A disc magnet, 4 mm in diameter and 1 mm thick, has to travel with a machine's vertical axis past three Hall switches, and this part carries it. It is screwed to the edge of a moving plate 7 mm thick, which has two M2 threads 16 mm apart along its middle line. Measured from that line, the magnet's centre must lie 14 mm behind, and a fixed body starts 23 mm behind. Measured outward from the plate's edge, a fixed cover begins at 4 mm, and the switches' board is at 6.4 mm; the magnet's face should come within 3.5 mm of the board. The cover lies wholly behind the middle line, from 2.5 mm on. The board's plug, which the flag passes, stands out to 3.5 mm from the plate's edge and starts 17.9 mm behind the line. The axis moves at 50 mm/s, and nothing else loads the part. Five are needed a year.

The gap decides the thickness. With 3 mm sheet and the magnet flush with the outer face, the magnet passes 3.4 mm from the board, and the flag clears the cover by 1 mm and the board's plug by 0.5 mm. The heads of the M2 cap screws are 2 mm high and reach 5 mm from the plate's edge, farther out than the cover's face; at 3.8 mm in diameter they pass 0.6 mm in front of the cover.

Aluminium doesn't draw the magnet's field aside as steel would. 5052-H32 sheet is cut by laser in one pass with all its holes, and a flat part needs no bending.

The outline is 26 x 25 mm. In front it reaches 3.5 mm past the screw line, flush with the plate. Behind, it reaches 21.5 mm, which leaves 1.5 mm to the fixed body. The magnet is glued into a 4.3 mm hole. The screw holes are 2.4 mm wide, so the flag can shift by 0.2 mm when it is set. Corners are rounded to 1 mm, because hands work close by.

The model, in CadQuery:

```python
"""Limit flag."""

import cadquery as cq

CLEAR = {2: 2.4, 3: 3.4, 4: 4.5, 5: 5.5, 6: 6.6}
BOND_GAP = 0.1
Z_DECK = 34
LIMIT_MAGNET_D = 4
CARRIAGE_T = 8
BACK_PLATE_T = 7  # the moving plate
SENSOR_COVER_BOARD_Z = 31.5
FLAG_LENGTH, FLAG_H, FLAG_T = 26, 25, 3
FLAG_SCREW, FLAG_EDGE = 8, 3.5
Z_FACE = Z_DECK + CARRIAGE_T
FLAG_MAGNET = Z_FACE + BACK_PLATE_T / 2 - SENSOR_COVER_BOARD_Z

flag = (
    cq.Workplane("XY", origin=(0, -FLAG_EDGE, 0))
    .box(FLAG_LENGTH, FLAG_H, FLAG_T, centered=(True, False, False))
    .edges("|Z")
    .fillet(1)
    .faces(">Z")
    .workplane(origin=(0, 0, 0))
    .pushPoints([(-FLAG_SCREW, 0), (FLAG_SCREW, 0)])
    .hole(CLEAR[2])
    .faces(">Z")
    .workplane(origin=(0, 0, 0))
    .pushPoints([(0, FLAG_MAGNET)])
    .hole(LIMIT_MAGNET_D + 3 * BOND_GAP)
)

result = flag
```
